Under a lift motor's shelf runs a toothed belt that could catch fingers. This cover closes half of that space: one side, and the back as far as the middle. 600 a year, two in each machine, for left and right.

Datum: motor axis, on top of the foot plate.

- Shelf: 12 thick, underside at height 38; its rear edge is 52 behind the axis and its sides 52 to left and right.
- M4 threads in the rear edge, height 44, at 9 and 22 from the middle on each side.
- An upright steel plate closes the front, 77.6 ahead of the axis.
- Inside, motor fixings reach 42 back and 40 sideways, belt adjustment included.
- Gussets leave room to 112 each side, but on the foot plate bolt heads 12 high begin at 66.
- No gap over 4 mm. It must come off from behind for a belt change. Indoor, dusty.

One fold is enough: a 2 mm DC01 sheet, laser-cut and bent into an L, then powder-coated. The long leg runs 129.6 mm along the side and stops 2 mm short of the upright plate. The short leg covers 54.5 mm of the back and ends 0.5 mm from the middle, so the two covers meet with a 1 mm seam.

Left and right are mirror images, folded opposite ways from the same blank, so there are two parts to stock. One piece turned over could fit both sides, but it would need four Ø4.5 holes, and the two left open would miss the 4 mm limit by 0.5 mm. Each cover has only the two holes that its screws fill, 17.5 mm above mid-height.

At 51 mm high it starts 1 mm above the foot plate and laps the shelf's whole edge. The back lies flat on that edge, while the side stands 1 mm off, so a shelf cut slightly wide doesn't hold it away. Both screws face the rear.

CAD program (build123d, mm):

```python
"""Rear guard."""

from functools import cache
from build123d import *

CLEAR = {3: 3.4, 4: 4.5, 5: 5.5, 6: 6.6, 8: 9, 10: 11, 12: 13.5}
PAD_T = 8
SOLE_T = 4
TUBE_Z0 = SOLE_T + PAD_T
TUBE_H = 150
PLATE_T = 20
AXIS_X = 38
MAST = 160
MAST_X0 = AXIS_X - MAST / 2
FACED_T = 23
PAD_Z, BED_T = TUBE_Z0 + TUBE_H + PLATE_T, 2  # BED_T is the resin under the foot plate
FOOT_Z = PAD_Z + BED_T + PLATE_T
GUIDE_H = 45
BAR_X0 = MAST_X0 - FACED_T
GUIDE_X = BAR_X0 - GUIDE_H
BACK_T = 22
BACK_X0 = GUIDE_X - BACK_T
GUSSET_T = 12
SUPPORT_RISE = 34
SCREW_X = GUIDE_X + SUPPORT_RISE
BELT_CENTRES = 133.6
MOTOR_X = SCREW_X - BELT_CENTRES
MOTOR_Z = 254
MOTOR_W = 80
MOTOR_SHELF_HALF = MOTOR_W / 2 + 12
GUARD_Z0 = FOOT_Z + 1
SHEET = 2


def outline(points, plane=Plane.XY):
    """A sketch through corners (u, v). A third value rounds the corner, or chamfers it if negative."""
    with BuildSketch(plane) as sketch:
        Polygon(*[p[:2] for p in points], align=None)
        for u, v, size in (p for p in points if len(p) == 3):
            corner = sketch.vertices().sort_by_distance((u, v, 0))[0]
            fillet(corner, size) if size > 0 else chamfer(corner, -size)
    return sketch.sketch


def bent(points, t, plane):
    """Section of sheet bent along a middle line."""
    line = [Vector(p) for p in points]
    ways = [(b - a).normalized() for a, b in zip(line, line[1:])]
    sides = [[], []]
    for p, a, b in zip(line, ways[:1] + ways, ways + ways[-1:]):
        left = Vector(-a.Y - b.Y, a.X + b.X) / (1 + a.dot(b))
        for side, sign in zip(sides, (1, -1)):
            corner, bend = p + left * sign * t / 2, a.cross(b).Z * sign
            side.append((corner.X, corner.Y) + (() if abs(bend) < 1e-6 else (t if bend > 0 else 2 * t,)))
    return outline(sides[0] + sides[1][::-1], plane)


def rods(spots, d, z0, z1, plane=Plane.XY, mode=Mode.ADD):
    with Locations(*[plane.location * Pos(x, y, (z0 + z1) / 2) for x, y in spots]):
        Cylinder(d / 2, abs(z1 - z0), mode=mode)


def holes(spots, d, z0, z1, plane=Plane.XY):
    rods(spots, d, z0, z1, plane, Mode.SUBTRACT)


REAR_GUARD_SPOTS = [(side * y, GUSSET_T / 2) for side in (-1, 1) for y in (9, 22)]
REAR_GUARD_Z = (GUARD_Z0 + MOTOR_Z + 2) / 2


@cache
def make_rear_guard(side=1):
    """A left and a right one close the room under the motor's shelf, folded opposite ways from the same blank; side is -1 for the right one.
    The origin is on the motor axis at the cover's mid-height, 26.5 above the foot plate; x points to the upright plate."""
    x, y, root = -MOTOR_SHELF_HALF - SHEET / 2, MOTOR_SHELF_HALF + SHEET / 2 + 1, BACK_X0 - MOTOR_X - 2
    rise = MOTOR_Z - GUSSET_T / 2 - REAR_GUARD_Z
    with BuildPart() as guard:
        extrude(bent([(x, side * 0.5), (x, side * y), (root, side * y)], SHEET, Plane.XY), amount=REAR_GUARD_Z - GUARD_Z0, both=True)
        holes([(side * across, rise) for across, _ in REAR_GUARD_SPOTS[2:]], CLEAR[4], x - SHEET, x + SHEET, Plane.YZ)  # screws fill both
    return guard.part


result = make_rear_guard()
```
